The upper end of a lifting ram needs a closure that guides the rod, wipes it, and ends the stroke.

Datum is the top face of the ram's collar, 70 mm in diameter, with an M56 x 1.5 thread running 30 down from it. The rod is 40 mm. It runs in a bought guide band, 40 x 43 x 15, under a bought wiper, 40 x 48 x 4. At full stroke the piston's stop tube, 47 outside with a 0.5 chamfer, must be caught exactly 30 below datum, with up to 22.6 kN. When lowered, the lifting head comes down to 42 above datum. A mast rail stands 46 from the rod's axis on one side and ends 52 past it. A wall stands 68 from the axis, square to the rail, and ends 62 past it. The lifting chains run 55 from the axis, one toward that wall and one away from it.

Oil pressure ends at the piston and doesn't reach this part. Fitters must be able to take it off with a hand tool, in place. 240 a year.

One screwed bush can do all three jobs. I turn it from C45 bar and zinc plate it, since its top is in the open.

Below the collar's face it is 30 long, so its foot is the stop. The tube lands on a ring from 42.2 to 46 mm in diameter, 263 mm², which makes 86 MPa at 22.6 kN. The thread covers the lower 26, with an undercut above it so that the flange seats flat.

The bore is 40.6. That keeps steel 0.3 off the rod and leaves guiding to the band, in a groove 8 above the foot. The wiper's groove is near the top, where dirt arrives.

The head is 70 in diameter, flush with the collar, and 22 high, which leaves 20 under the lifting head. Six 6 mm holes in its rim, 60° apart, take a hook spanner, which needs less room beside the rail than flats and an open spanner. Two opposite holes wouldn't let a fitter unscrew it in place: they need a swing of 180° between bites, and rail and wall leave a handle 20 wide about 165°, or about 110° with the chains on. Six need a swing of only 60°.

The model, in CadQuery:

```python
"""Ram gland."""

import cadquery as cq

ROD_D = 40
COLLAR_D = 70
GLAND_THREAD = 56
GLAND_IN = 30
GLAND_OUT = 22


def pin_hole(d, depth):
    """Blind hole that ends in the drill's point."""
    return turned((0, 0), (d / 2, 0), (d / 2, depth), (0, depth + 0.3 * d))


def turned(*corners):
    """Revolves the profile (radius, height)."""
    return cq.Workplane("XZ").polyline(corners).close().revolve(360, (0, 0, 0), (0, 1, 0))


BAND_Z = 8
BAND_H = 15
BAND_T = 1.5
STEEL_GAP = 0.3
WIPER_Z = 44
WIPER_D = 48


def make_ram_gland():
    """Grooves for guide band and wiper; its foot stops the piston. z = 0 is the foot, 30 below the collar's top face"""
    r, t, top, b = COLLAR_D / 2, GLAND_THREAD / 2, GLAND_IN + GLAND_OUT, ROD_D / 2 + STEEL_GAP
    groove = lambda z, width, radius: [(b, z + width), (radius, z + width), (radius, z), (b, z)]
    part = turned(
        (b + 0.8, 0), (t - 1.2, 0), (t, 1.2), (t, GLAND_IN - 4), (t - 1.2, GLAND_IN - 4), (t - 1.2, GLAND_IN),
        (r, GLAND_IN), (r, top - 1), (r - 1, top), (b + 0.5, top), (b, top - 0.5),
        *groove(WIPER_Z, 4, WIPER_D / 2),
        *groove(BAND_Z, BAND_H, ROD_D / 2 + BAND_T + 0.05),
        (b, 0.8),
    )
    hole = pin_hole(6, 5).rotate((0, 0, 0), (0, 1, 0), -90).translate((r, 0, GLAND_IN + GLAND_OUT / 2))
    for k in range(6):
        part = part.cut(hole.rotate((0, 0, 0), (0, 0, 1), 60 * k))  # for a hook spanner, which has no room for a half turn
    return part


result = make_ram_gland()
```
